This plate is the backbone of an outdoor quadcopter: four arms are clamped under it and the electronics stand on it. In mm from its middle (x right, y forward), M3 arm screws come up on a 30.5 square and at (±38.3, ±30.5). M3 standoffs stand at (±17, 132), (±18, ±56) and (±10, -116); a camera mount and a 28 wide tail mount sit round the end pairs, and an aerial clip hangs under the rear one. A radio housing hangs on M3 screws at (±27, ±76). A transmitter has M3 screws on a 30.5 square about (0, -85), a computer M2.5 screws on 23 x 58 about (0, 92.5), and a wire aerial a 3 mm sleeve at (-19, -92). A regulator is taped on at (-19.5, 86), a fuse at (-4.5, -46). One motor can lift with 40 N, 213.5 from the middle. We need 200 a year.

The arms set the strength. With 40 N at 213.5 mm and screws at 49 and 21.4 mm along the arm, the inner screw sees 40 x 164.5 / 27.6 = 238 N. Sheet 2.28 mm thick holds fewer than five M3 threads, so the eight arm and stack holes are 4.2 mm, for pressed nuts of the hardened steel kind; ordinary ones are too soft to bite into 7075-T6. The light transmitter and computer get threads tapped in the plate, and their screws stand up as studs.

I rout it from 7075-T6 sheet, which holds both kinds of thread, and anodise it. A flat outline needs no tooling.

The body is a strip 46 mm wide, from 123 mm behind the middle to 146 mm ahead. Ears 18 mm wide follow the arms out to 56 mm. At the housing's screws the edge steps out to 33 mm, which leaves 4.3 mm of metal beside each hole. The tail narrows to 32 mm. Two windows, 16 x 44 and 16 x 22 mm, save about 7 g under the computer and the transmitter.

The model, in FreeCAD:

```python
"""Middle plate."""

import math
import FreeCAD as App
import Part
from FreeCAD import Vector

TRACK, WHEELBASE = 334, 266  # between motors, across and along
ARM_ANGLE = math.degrees(math.atan2(WHEELBASE, TRACK))
CORNERS = [(-1, -1), (1, -1), (1, 1), (-1, 1)]  # rotors 1 to 4; 1 and 3 turn clockwise
M3_CLEAR = 3.4
PRESS_NUT_HOLE = 4.2
STACK_PITCH = 30.5  # standard controller stack pattern
MIDDLE_T = 2.28
CLAMP_R = 49  # outer clamp screw, along the arm
NOSE_POST, MID_POST, TAIL_POST = (17, 132), (18, 56), (10, -116)
BODY_W, BODY_NOSE, BODY_TAIL = 46, 146, -123
HANGER = (27, 76)  # module screws
WHIP_AT = (-19, -92)
WHIP_SLEEVE = 3
VTX_Y = -85
COMPUTER_Y = 92.5
COMPUTER_HOLES = (23, 58)


def square(pitch, x=0, y=0):
    return [(x + a * pitch / 2, y + b * pitch / 2) for a, b in CORNERS]


def spun(u, v, angle):
    c, s = math.cos(math.radians(angle)), math.sin(math.radians(angle))
    return u * c - v * s, u * s + v * c


STACK_HOLES = square(STACK_PITCH)
VTX_HOLES = square(STACK_PITCH, y=VTX_Y)
CLAMP_AT = spun(CLAMP_R, 0, ARM_ANGLE)
CLAMP_HOLES = [(a * CLAMP_AT[0], b * CLAMP_AT[1]) for a, b in CORNERS]
POSTS = [(s * x, y) for x, y in (NOSE_POST, MID_POST, (MID_POST[0], -MID_POST[1]), TAIL_POST) for s in (-1, 1)]
HANGERS = [(a * HANGER[0], b * HANGER[1]) for a, b in CORNERS]
COMPUTER_SCREWS = [(a * COMPUTER_HOLES[0] / 2, COMPUTER_Y + b * COMPUTER_HOLES[1] / 2) for a, b in CORNERS]


def outline(corners):
    """A closed outline through corners (x, y, radius)."""
    points = [Vector(x, y, 0) for x, y, r in corners]
    arcs = []
    for i, (x, y, r) in enumerate(corners):
        p = points[i]
        back = (points[i - 1] - p).normalize()
        ahead = (points[(i + 1) % len(points)] - p).normalize()
        half = back.getAngle(ahead) / 2
        reach = r / math.tan(half)
        middle = p + (back + ahead).normalize() * (r / math.sin(half) - r)
        arcs.append((p + back * reach, middle, p + ahead * reach))
    edges = []
    for i, (start, middle, end) in enumerate(arcs):
        edges.append(Part.Arc(start, middle, end).toShape())
        edges.append(Part.LineSegment(end, arcs[(i + 1) % len(arcs)][0]).toShape())
    return Part.Face(Part.Wire(edges))


def both_sides(half):
    """The corners of the right half, followed by their mirror images."""
    return half + [(-c[0], *c[1:]) for c in reversed(half)]


def box_corners(x0, x1, y0, y1, r):
    return [(x0, y0, r), (x1, y0, r), (x1, y1, r), (x0, y1, r)]


def through(points, d):
    """Cutters for holes right through the plate."""
    return [Part.makeCylinder(d / 2, MIDDLE_T + 2, Vector(x, y, -1)) for x, y in points]


def clamp_ear():
    """Corners of the plate's ear over the nose right arm, anticlockwise."""
    return [(*spun(CLAMP_R + 7, v, ARM_ANGLE), 6) for v in (-9, 9)]


edge, (hx, hy) = BODY_W / 2, HANGER
quarter = [(32, 11, 10), *clamp_ear(), (hx + 6, 44, 5), (hx + 6, hy + 4, 4), (edge, hy + 12, 5)]
tail = [(TAIL_POST[0] + 6, BODY_TAIL, 4), (TAIL_POST[0] + 6, TAIL_POST[1] + 3, 4), (edge, TAIL_POST[1] + 10, 4)]
right = tail + [(x, -y, r) for x, y, r in quarter[::-1]] + quarter + [(edge, BODY_NOSE, 7)]
plate = outline(both_sides(right)).extrude(Vector(0, 0, MIDDLE_T))

cutters = through(STACK_HOLES + CLAMP_HOLES, PRESS_NUT_HOLE)
cutters += through(POSTS + HANGERS, M3_CLEAR)
cutters += through(VTX_HOLES, 3)  # tapped: the screws of transmitter and computer stand in the plate as studs
cutters += through(COMPUTER_SCREWS, 2.5)
cutters += through([WHIP_AT], WHIP_SLEEVE)
for y, length in ((COMPUTER_Y, 44), (VTX_Y, 22)):  # windows
    window = outline(box_corners(-8, 8, y - length / 2, y + length / 2, 4))
    window.translate(Vector(0, 0, -1))
    cutters.append(window.extrude(Vector(0, 0, MIDDLE_T + 2)))

result = plate.cut(cutters)
Part.show(result)
```
